Between a clamp screw and the underside of a desk sits this plate. It spreads 1500 N over the wood without marking it, and must not spin with the screw once it touches the clamp's back.

Datum is the plate's lower face at the screw's axis. A washer, 10 mm outside, pushes there. The screw's 5 mm tip passes through the plate, stands 4.7 mm above the datum and must not touch the desk. An E-clip, 9 mm across and 0.7 thick, goes on the tip with its lower face 2.8 mm above the datum.

The clamp's back is a flat wall 20.5 mm from the axis, but for two upright recesses, 1 mm deep and 17 mm wide, centred 18 mm to either side of the axis, each with a 6 mm slot through its floor. The clamp is 78 mm wide, and the plate should not show beyond it. Every millimetre of height is lost from the desk thickness, so keep it under 8 mm. Dry rooms, black, 50,000 a year.

A flat plate would let the tip dig into the desk, so this one is a shallow dish drawn from 2.5 mm S355 sheet, pierced and powder coated. The floor lies on the washer. The rim stands 6 mm high, which keeps the tip 1.3 mm off the wood and stiffens the sheet.

The outline is an oblong of 73 x 38 mm. Its long side runs 1.5 mm from the clamp's back. The ends reach 36.5 mm from the axis and the wall is only 20.5 mm away, so the plate can turn only a little before it stops.

The rim is rolled over with an outside radius of 5 mm. It meets the desk on a rounded oval, about 63 x 28 mm, with no cut edge against the wood. Inside, that bend has a radius of one thickness, so the sheet does not crack. The 5.3 mm hole lets the tip turn.

The model, in CadQuery:

```python
"""Pressure plate."""

from math import cos, radians, sin, tan
import cadquery as cq

TIP_HOLE = 5.3
PAD_L, PAD_W, PAD_H, PAD_T, PAD_RIM = 73, 38, 6, 2.5, 5
PAD_RISE, PAD_BEND = 28, 5  # slope and bend of the dish


def polar(centre, radius, angle):
    """The point at an angle on a circle."""
    return (centre[0] + radius * cos(radians(angle)), centre[1] + radius * sin(radians(angle)))


def pad_dish(skirt=0.4):
    """The pressure plate as drawn: a flat bottom, a slope, and a rim rolled outward."""
    straight = (PAD_L - PAD_W) / 2
    centre = (PAD_W / 2 - PAD_RIM, PAD_H - PAD_RIM)
    top = 90 + PAD_RISE
    rim_end = polar(centre, PAD_RIM, top)
    foot = rim_end[0] - (rim_end[1] - PAD_T) / tan(radians(PAD_RISE))
    bend = (foot - PAD_BEND * tan(radians(PAD_RISE / 2)), PAD_T + PAD_BEND)
    inner, outer = PAD_RIM - PAD_T, PAD_BEND + PAD_T

    section = (
        cq.Workplane("YZ", origin=(-straight, 0, 0))
        .moveTo(0, 0)
        .lineTo(bend[0], 0)
        .threePointArc(polar(bend, outer, -90 + PAD_RISE / 2), polar(bend, outer, -90 + PAD_RISE))
        .lineTo(*polar(centre, inner, top))
        .threePointArc(polar(centre, inner, top / 2), polar(centre, inner, 0))
        .lineTo(centre[0] + inner, centre[1] - skirt)
        .lineTo(centre[0] + PAD_RIM, centre[1] - skirt)
        .lineTo(centre[0] + PAD_RIM, centre[1])
        .threePointArc(polar(centre, PAD_RIM, top / 2), rim_end)
        .lineTo(*polar(bend, PAD_BEND, -90 + PAD_RISE))
        .threePointArc(polar(bend, PAD_BEND, -90 + PAD_RISE / 2), (bend[0], PAD_T))
        .lineTo(0, PAD_T)
        .close()
    )
    side = section.extrude(2 * straight, combine=False)
    end = section.toPending().revolve(180, (0, 0), (0, 1), combine=False)
    half = side.union(end)
    return half.union(half.rotate((0, 0, 0), (0, 0, 1), 180))


result = pad_dish().faces("<Z").workplane(origin=(0, 0, 0)).hole(TIP_HOLE)
```
